Liquid leaves our drone's spray tank at its lowest point, and the depot unscrews a strainer there for cleaning. Design the fitting between the two. The tank is polyethylene (HDPE), 3 mm thick, with a flat sump 48 mm across and a 19 mm hole in its centre, which is the datum. The strainer has an M16 x 1.5 thread, 18 mm long, above a flange 25 mm in diameter; a rubber gasket, 1.6 mm thick when squeezed, seals on your lower face. An elbow and a hose hang from the strainer and get knocked. Flow is about 3 L/min of pesticide or liquid fertiliser. The joint to the tank must never leak or work loose. 100 a year.

A joint that may never work loose is best welded, and HDPE only welds to HDPE, so that settles the material. It also resists the chemicals. At this quantity it is turned from rod.

A spigot 18.6 mm in diameter and 2.5 mm long centres the fitting in the tank's hole. Round it, the 26 mm body gives a broad weld face, well inside the flat of the sump.

The M16 thread is 19 mm deep. With the gasket squeezed, the strainer enters 16.4 mm, so it seals before it reaches the bottom. Plastic threads are weak, and this long engagement and 5 mm of wall outside the thread help against knocks on the hose.

The body is 28 mm long, which leaves 9 mm between the thread and the weld's heat. The 14.5 mm tapping bore goes right through as the waterway. A 1 mm chamfer leaves a 24 mm face for the gasket.

The model, in CadQuery:

```python
"""Outlet."""

import cadquery as cq

OUTLET_D = 26
OUTLET_LENGTH = 28
OUTLET_THREAD = 16
OUTLET_BORE = 14.5
OUTLET_THREAD_LENGTH = 19
OUTLET_HOLE = 19
WELD_SPIGOT = 2.5
WELD_PLAY = 0.4

outlet = (
    cq.Workplane("XY")
    .circle(OUTLET_D / 2)
    .extrude(-OUTLET_LENGTH)
    .faces("<Z")
    .edges()
    .chamfer(1)
    .faces(">Z")
    .workplane()
    .circle((OUTLET_HOLE - WELD_PLAY) / 2)
    .extrude(WELD_SPIGOT)
    .faces(">Z")
    .workplane()
    .hole(OUTLET_BORE)
    .faces("<Z")
    .workplane()
    .hole(OUTLET_THREAD, OUTLET_THREAD_LENGTH)
)

result = outlet
```
